All plugs of a palletizing robot meet at one removable panel on the back of its cast base.

What it closes and carries, measured from the opening's centre:
- A 280 × 220 mm opening in a flat cast pad of 330 × 270, with M6 threads at (0 and ±152, ±122) and (±152, 0). A soft gasket lies between.
- Four heavy connectors, each 43 × 113 mm with screws at 32 × 103, and one of 43 × 93 with screws at 32 × 83. Their inserts go through to the back.
- Three M20 couplings with nuts 27 mm across flats, and one M8 earth stud.
- Behind it, a 160 × 76 mm circuit board on six pressed standoffs (4.2 mm holes, 148 × 64 pattern), under a sealed box of 196 × 92 with M4 threads at ±91.5 and ±30.

IP65, hosed down, with plugs pulled often. 400 a year.

Everything must fit inside a 280 × 220 mm opening, so the layout comes first. The five connectors stand in one row at a pitch of 58 mm, which leaves 15 mm between housings and ends 2.5 mm inside the opening's sides. The board and its box take the space below, centred at (0, −62). The three couplings stand in a column at x 120, where their nuts clear the box by 6 mm. The earth stud is on the other side, at (−120, −50).

The plate is 3 mm mild steel, 330 × 270 with 12 mm corners, so it overlaps the opening by 25 mm all round. The laser cuts outline, windows and plain holes. The screw holes for connectors, standoffs and box are made in a jig, as the mating parts must drop onto them. Each window is 35 mm wide and 31 mm shorter than its connector, which clears the insert and leaves metal for the screws above and below it. Edges are broken with a chamfer mill, and the panel is painted, except under the earth stud.

The board's six standoffs reach the outer face, where the hose would drive water along an open M3 thread into the sealed box. So they are blind standoffs, M3 × 12, closed at the outer face and with at least 5 mm of thread. They are pressed into their 4.2 mm holes before the panel is painted, with their threads plugged, so that the paint also covers the seam round each head. The board's screws are M3 × 6: through the 1.6 mm board they reach 4.4 mm into the thread, where M3 × 8 would reach 6.4 mm and could bottom.

The part in build123d (millimetres):

```python
"""Connector panel."""

import math
from typing import NamedTuple
from build123d import *

CUT = Mode.SUBTRACT
PITCH = {3: 0.5, 4: 0.7, 5: 0.8, 6: 1, 8: 1.25, 10: 1.5, 12: 1.75, 16: 2, 18: 1.5, 20: 2.5, 22: 1.5, 24: 3}
CLEAR = {3: 3.4, 4: 4.5, 5: 5.5, 6: 6.6, 8: 9, 10: 11, 12: 13.5, 16: 17.5, 20: 22, 24: 26}
HEAD_SEAT = {5: 10, 6: 11, 8: 15, 10: 18, 12: 20, 16: 26}


class Holes(NamedTuple):
    """Like holes in one face, whose normal points out of the metal. kind: drill, tap or ream; seat: a counterbore's diameter and depth; fine: a fine thread's pitch."""
    face: Plane
    at: list
    d: float
    depth: float
    kind: str = "drill"
    through: bool = True
    seat: tuple = None
    fine: float = None

    @property
    def pitch(self):
        return self.fine or PITCH.get(self.d, 0)


def tapped(face, at, size, depth, through=False, fine=None):
    return Holes(face, at, size, depth, "tap", through, fine=fine)


def cleared(face, at, size, depth, sunk=0):
    return Holes(face, at, CLEAR[size], depth, seat=(HEAD_SEAT[size], sunk) if sunk else None)


def grid(us, vs):
    return [(u, v) for u in us for v in vs]


def both(size):
    return -size, size


def top(z, x=0, y=0):
    return Plane((x, y, z), (1, 0, 0), (0, 0, 1))


def under(z, x=0, y=0):
    return Plane((x, y, z), (1, 0, 0), (0, 0, -1))


BOX_TOP = 338
BOX_BACK = -452
BOX_SLOPE = 19
COVER_T = 3
PANEL_FACE = Plane((BOX_BACK, 0, BOX_TOP), (0, -1, 0), (-math.cos(math.radians(BOX_SLOPE)), 0, math.sin(math.radians(BOX_SLOPE))))
PANEL_FACE = PANEL_FACE.shift_origin(PANEL_FACE.from_local_coords((0, -152, 0))).offset(4)
PANEL = (330, 270)
PANEL_SCREWS = tapped(PANEL_FACE, grid((-152, 0, 152), both(122)) + grid(both(152), [0]), 6, 10)
COUPLING_D = 20
SOCKET_PITCH = 58
MOTOR_SOCKETS, DATA_SOCKET = [(SOCKET_PITCH * k, 48, 43, 113) for k in range(-2, 2)], (2 * SOCKET_PITCH, 58, 43, 93)  # place on the panel, width, height; bulkhead housings 16B and 10B, screws at 32 x 103 and 32 x 83
PANEL_SOCKETS = list(zip(("Motor", "Motor", "Motor", "Wrist", "Data"), (*MOTOR_SOCKETS, DATA_SOCKET)))  # A1, A2, A3, both wrist motors, and the board
PANEL_PORTS, EARTH_STUD = grid([120], (-10, -50, -90)), (-120, -50)
BOARD_AT = (0, -62)
BOARD_POSTS = grid((-74, 0, 74), both(32))
STANDOFF = (4.2, 12)
BOARD_PLUGS, BOARD_INLET = grid(range(-60, 61, 30), [-22]), (58, 25)
BOARD_BOX, BOARD_ROOM = (196, 92, 48), (170, 80, 44)  # the board's box, outside and inside
LEAD_SOCKET = (16, 6, 8)
BOARD_BOX_HOLES = [tapped(under(0), grid(both(91.5), both(30)), 4, 9), Holes(top(BOARD_BOX[2]), [*BOARD_PLUGS, BOARD_INLET], LEAD_SOCKET[0] + 0.2, BOARD_BOX[2] - BOARD_ROOM[2])]


def prism(face, corners, height, radius=0, taper=0, mode=Mode.ADD):
    """Extrudes a polygon with rounded corners from a face."""
    with BuildSketch(face) as outline:
        with BuildLine():
            Polyline(*corners, close=True)
        make_face()
        if radius:
            fillet(outline.vertices(), radius)
    shape = outline.sketch.face()
    shape = shape if shape.normal_at().dot(face.z_dir) * height > 0 else -shape
    extrude(shape, abs(height), taper=taper, mode=mode)


def slab(face, size, height, radius=0, at=(0, 0), taper=0, mode=Mode.ADD):
    prism(face, [(at[0] + u * size[0] / 2, at[1] + v * size[1] / 2) for u, v in ((-1, -1), (1, -1), (1, 1), (-1, 1))], height, radius, taper, mode)


def turned(profile, face=Plane.XY, blends=(), mode=Mode.ADD):
    """Revolves (radius, height) corners about the face's normal. blends: (corner number, radius)."""
    with BuildSketch(Plane(face.origin, face.x_dir, -face.y_dir)) as half:
        with BuildLine():
            Polyline(*profile, close=True)
        make_face()
        for corner, radius in blends:
            fillet(half.vertices().sort_by_distance((*profile[corner], 0))[0], radius)
    revolve(half.sketch, Axis(face.origin, face.z_dir), mode=mode)


def disc(d, z0, z1, face=Plane.XY, bore=0, at=((0, 0),), mode=Mode.ADD):
    with BuildSketch(face.offset(z0)) as rounds:
        with Locations(*at):
            Circle(d / 2)
            if bore:
                Circle(bore / 2, mode=CUT)
    extrude(rounds.sketch, z1 - z0, dir=face.z_dir, mode=mode)


def pilot_hole(h):
    """Diameter and full depth of the drill that goes first."""
    if h.kind == "tap":
        return round(h.d - h.pitch + 0.01, 1), h.depth + 3 * h.pitch
    return (h.d - 0.3, h.depth + 0.5) if h.kind == "ream" else (h.d, h.depth)


def drill(*patterns):
    cutters = []
    for h in patterns:
        core, deep = pilot_hole(h)
        mouth = [(h.seat[0] / 2, 0), (h.seat[0] / 2, -h.seat[1]), (h.d / 2, -h.seat[1])] if h.seat else [(h.d / 2, 0)]
        run_out = [(core / 2, -h.depth), (core / 2, -deep)] if core < h.d else []
        end = [(0, -h.depth)] if h.through else [*run_out, (0, -deep - core / 2 * math.tan(math.radians(20)))]
        with BuildPart() as cutter:
            turned([(0, 0), *mouth, (h.d / 2, -h.depth), *end])
        cutters += [h.face.location * Pos(u, v) * cutter.part.solid() for u, v in h.at]
    add(cutters, mode=CUT)


def socket_screws(size):
    u, v, wide, high = size
    return cleared(top(COVER_T, u, v), grid(both(wide / 2 - 5.5), both(high / 2 - 5)), 4, COVER_T)


STANDOFF_HOLES = Holes(top(COVER_T, *BOARD_AT), BOARD_POSTS, STANDOFF[0], COVER_T)  # for blind standoffs, closed at the outer face and pressed in before painting
BOARD_BOX_SCREWS = cleared(top(COVER_T, *BOARD_AT), BOARD_BOX_HOLES[0].at, 4, COVER_T)

with BuildPart() as panel:
    slab(top(0), PANEL, COVER_T, 12)
    for _, (u, v, wide, high) in PANEL_SOCKETS:
        slab(top(0, u, v), (wide - 8, high - 31), COVER_T, 3, mode=CUT)
    disc(COUPLING_D + 0.5, 0, COVER_T, at=PANEL_PORTS, mode=CUT)
    disc(CLEAR[6], 0, COVER_T, at=PANEL_SCREWS.at, mode=CUT)
    disc(CLEAR[8], 0, COVER_T, at=[EARTH_STUD], mode=CUT)
    drill(*(socket_screws(size) for _, size in PANEL_SOCKETS), STANDOFF_HOLES, BOARD_BOX_SCREWS)

result = panel.part
```
